- Job: pass a pallet's push from two rollers to the plunger of an upright shock absorber.
- Datum: the pivot, a 12 mm pin in bought bushes 14 mm outside and 12 mm long, between cheeks 24.5 mm apart.
- Roller pin: 10 mm, 55.6 mm from the pivot, leaning 31° from upright toward the pallets at rest. The rollers are 25 mm across and start 12.5 mm either side of the middle.
- Plunger: flat top 12 mm across, axis 35 mm behind the pivot, 6.6 mm above it at rest. It must go down 13.6 mm in a 22° swing and should see little side load.
- Absorber's dial: 30 mm across, round the plunger, top 8.5 mm below the pivot. The tail must clear it at full swing.
- A fixed ledge stops the lever both ways: front face 10 mm behind the pivot, top 11 mm below it, 5.5 mm deep. In front of it, below its top, the room narrows to 23.5 mm and has a floor 16.5 mm below the pivot.
- A torsion spring, 18 mm across and 7.2 mm wide, sits round the pivot and hooks into the lever.
- Peak loads: 3,000 N at the rollers, 4,310 N at the plunger.
- 1,500 a year, for a dusty hall.

Side load on the plunger is the first concern. Under the tail is a round lobe of 12 mm radius, placed so that its contact line crosses the plunger's axis near mid swing and never strays more than 2.3 mm from it. On that short line 4,310 N makes about 1,100 MPa, so the lobe is induction hardened and ground.

The body is 24 mm wide. An 8 mm slot leaves two 8 mm ribs and houses the spring; a web closes the slot above it and makes the tail solid. The spring's upper leg hooks into a hole in that web.

Under the hub, a heel meets the ledge's front face at rest. Behind it the belly, 11 mm from the pivot, lies flat on the ledge at full swing. Both are hardened.

Investment casting in C45 gives slot, web and heel in one piece. Only the holes and the tail's underside are machined, and zinc plating guards the rest.

The part in CadQuery (millimetres):

```python
"""Lever. Origin on the pivot, leaning as it rests."""

from math import cos, radians, sin, tan
import cadquery as cq

EDGE = 0.5
PIVOT_Y = -35
CAST_STOCK = 0.5
LEVER_L, LEVER_LEAN, LEVER_W, LEVER_SLOT, LEVER_EDGE_R = 55.6, 31, 24, 8, 0.8
SWING = 22
LOBE_R, LOBE_RELIEF = 12, 5  # the tail's round lobe bears squarely, along a line, on the plunger's flat top
HUB_R, BOSS_R = 10.5, 10
BELLY, BACK_SLOPE, TAIL_Y, TAIL_R, NECK_R = 11, 20, 49, 3, 20
BELLY_Y, ARCH_Y, ARCH_R = 19.5, 23, 5.5  # the underside steps up from the belly to the tail
HEEL_Y, HEEL_H, HEEL_W = 10, 13, 22
WEB_NOSE_Y, WEB_NOSE_Z, WEB_NOSE_R, WEB_SLOPE = -22, 30, 2, 25
POCKET_R = 35
LEVER_BUSH_D = 14
AXLE_D = 10
WIRE_D, COIL_R, COIL_PITCH, COILS = 1.4, 8.3, 1.45, 4
LEG_HOLE_D = 2
ARM_Y, ARM_Z = -LEVER_L * sin(radians(LEVER_LEAN)), LEVER_L * cos(radians(LEVER_LEAN))
LEG_X = COILS * COIL_PITCH / 2
LEG_HOLE_Y = -COIL_R + (LEG_HOLE_D - WIRE_D) / 2  # each leg bears on the front of its hole
LOBE_Y = -PIVOT_Y - LOBE_R * sin(radians(SWING / 2))  # from the pivot: the line of contact crosses the plunger's axis near mid swing
LOBE_Z = -PIVOT_Y * tan(radians(SWING / 2)) + LOBE_R * cos(radians(SWING / 2))


def polar(radius, angle, about=(0, 0)):
    return about[0] + radius * cos(radians(angle)), about[1] + radius * sin(radians(angle))


def rounded(points, *corners):
    """A polygon with each (corner, radius) rounded."""
    sketch = cq.Sketch().polygon([*points, points[0]])
    for corner, radius in corners:
        sketch = sketch.vertices(cq.selectors.NearestToPointSelector(corner)).fillet(radius).reset()
    return sketch


def across(sketch, width):
    """A sketch seen along the pins, extruded to a width centred on the lever."""
    return cq.Workplane("YZ", origin=(-width / 2, 0, 0)).placeSketch(sketch).extrude(width)


def cross_hole(d, y, z):
    """A hole right through the lever along x, with a lead-in at both ends."""
    end, r = LEVER_W / 2, d / 2
    return (
        cq.Workplane("XY", origin=(0, y, z))
        .polyline([(-end, 0), (-end, r + EDGE), (-end + EDGE, r), (end - EDGE, r), (end, r + EDGE), (end, 0)])
        .close()
        .revolve(360, (0, 0, 0), (1, 0, 0))
    )


def belly_z(y):
    """Height of the lever's belly, which lies level on the fixed ledge at the end of the swing."""
    return y * tan(radians(SWING)) - BELLY / cos(radians(SWING))


def tail_corners(stock=0):
    """Belly, arch, lobe and tip of the tail's underside; both flanks of the lobe clear the plunger's top through the whole swing."""
    y, z = polar(LOBE_R / cos(radians(SWING / 2 + LOBE_RELIEF)), 270 + SWING / 2, (LOBE_Y, LOBE_Z - stock))
    belly_y, arch_y = BELLY_Y + stock, ARCH_Y + stock
    arch_z, tip_z = z + (y - arch_y) * tan(radians(LOBE_RELIEF)), z + (TAIL_Y - y) * tan(radians(SWING + LOBE_RELIEF))
    return (belly_y, belly_z(belly_y)), (arch_y, arch_z), (y, z), (TAIL_Y, tip_z)


def tail_room():
    """What is milled from under the tail, seen along the pins."""
    belly, arch, lobe, tail = tail_corners()
    return rounded([belly, (TAIL_Y, belly[1]), tail, lobe, arch], (arch, ARCH_R), (lobe, LOBE_R))


def lever_web():
    """What stays between the two ribs; it runs on past the tail."""
    nose, pocket = (WEB_NOSE_Y, WEB_NOSE_Z), (WEB_NOSE_Y, WEB_NOSE_Z - WEB_NOSE_R - POCKET_R)
    top, chin, foot = polar(WEB_NOSE_R, 90 + WEB_SLOPE, nose), polar(WEB_NOSE_R, 270, nose), polar(POCKET_R, 0, pocket)
    far = polar(2 * LEVER_L, WEB_SLOPE, top)
    return (
        cq.Workplane("YZ", origin=(-LEVER_SLOT, 0, 0))
        .moveTo(*top)
        .threePointArc(polar(WEB_NOSE_R, 180, nose), chin)
        .threePointArc(polar(POCKET_R, 45, pocket), foot)
        .lineTo(foot[0], -LEVER_L)
        .lineTo(far[0], -LEVER_L)
        .lineTo(*far)
        .close()
        .extrude(2 * LEVER_SLOT)
    )


def lever_slot():
    """The room between the ribs."""
    return (
        cq.Workplane("XY")
        .box(LEVER_SLOT, 3 * LEVER_L, 3 * LEVER_L)
        .cut(lever_web())
        .edges("%CIRCLE")
        .fillet(LEVER_EDGE_R)
    )


def lever_casting():
    boss, instep = (ARM_Y, ARM_Z), (HEEL_Y, belly_z(HEEL_Y))
    belly, arch, lobe, tail = tail_corners(CAST_STOCK)
    lean = polar(1, LEVER_LEAN)
    back_l = (tail[0] * lean[0] + tail[1] * lean[1] - BOSS_R) / cos(radians(LEVER_LEAN + BACK_SLOPE))
    neck = polar(back_l, 180 - BACK_SLOPE, tail)
    side = (
        rounded(
            [(0, 0), instep, belly, arch, lobe, tail, neck, polar(BOSS_R, LEVER_LEAN, boss),
             polar(BOSS_R, 180 + LEVER_LEAN, boss), polar(BOSS_R, 180 + LEVER_LEAN)],
            (belly, TAIL_R), (arch, ARCH_R), (lobe, LOBE_R), (tail, TAIL_R), (neck, NECK_R),
        )
        .polygon([(0, 0), polar(HUB_R, 270 + SWING), instep, (0, 0)])
        .circle(HUB_R)
        .push([boss])
        .circle(BOSS_R)
        .reset()
        .clean()
    )
    heel = rounded(
        [(0, 0), polar(BOSS_R, 270 - SWING), (HEEL_Y, -HEEL_H), instep, (BELLY_Y - TAIL_R, belly_z(BELLY_Y - TAIL_R))],
        (instep, LEVER_EDGE_R),
    )
    return (
        across(side, LEVER_W)
        .edges("not |X")
        .fillet(LEVER_EDGE_R)
        .union(across(heel, HEEL_W))
        .cut(lever_slot())
    )


lever = lever_casting().cut(across(tail_room(), 2 * LEVER_W))
for d, y, z in ((LEVER_BUSH_D, 0, 0), (AXLE_D, ARM_Y, ARM_Z)):
    lever = lever.cut(cross_hole(d, y, z))
leg_hole = cq.Workplane("XY", origin=(LEG_X, LEG_HOLE_Y, HUB_R)).circle(LEG_HOLE_D / 2).extrude(LEVER_L)

result = lever.cut(leg_hole)
```
